On top of a small three-jaw gripper, a round opening over the moving hook has to be closed to keep dirt out. Measured from the top face of the aluminium body, the seat is 11.3 mm across and 0.7 deep, broken by three slots 4.5 wide, with only 0.45 mm of wall between it and the nearest screw holes; hook and jaws pass 0.3 below the seat, and finger posts come in to radius 5.9 above it. Nothing may stand above the top face, the closure must back the hook while a piston is pushed on from below during assembly, and 1,000 are made yearly, for use at 5 to 80 °C.

With 0.45 mm of wall beside the screw holes, a press fit would strain the body, and there is no room for screws. I bond the cover on its ledge with epoxy.

It is a plain disc, 11.23 across and 0.65 thick. The 0.07 on the diameter leaves room for the adhesive, and the disc ends 0.28 short of the closed posts. Its thickness leaves such room too: in a seat 0.7 deep, a disc of 0.7 would stand above the top face by the film of epoxy under it, some 0.03. At 0.65, the most that it may measure, it lies some 0.02 below that face. A 0.2 chamfer on the lower edge keeps it off the corner of the seat.

Steel keeps so thin a disc stiff when the hook is pushed against it. Free-cutting bar is quick to turn and part off; the parted face is ground flat and the disc blackened.

The part in FreeCAD (millimetres):

```python
"""Cover. z = 0 is its underside, on the floor of the seat, 0.7 below the body's top face; z points up."""

import FreeCAD as App
import Part
from FreeCAD import Vector

RIM = 0.2  # chamfer on the lower edge
COVER_D = 11.3
COVER_T = 0.65  # at most; the seat is 0.7 deep, and the epoxy under the disc takes some 0.03
COVER_GAP = 0.07  # on the diameter, for the anodising and the epoxy

cover = Part.makeCylinder((COVER_D - COVER_GAP) / 2, COVER_T)
cover = cover.makeChamfer(RIM, [e for e in cover.Edges if e.CenterOfMass.z < 0.01])

result = cover
Part.show(result)
```
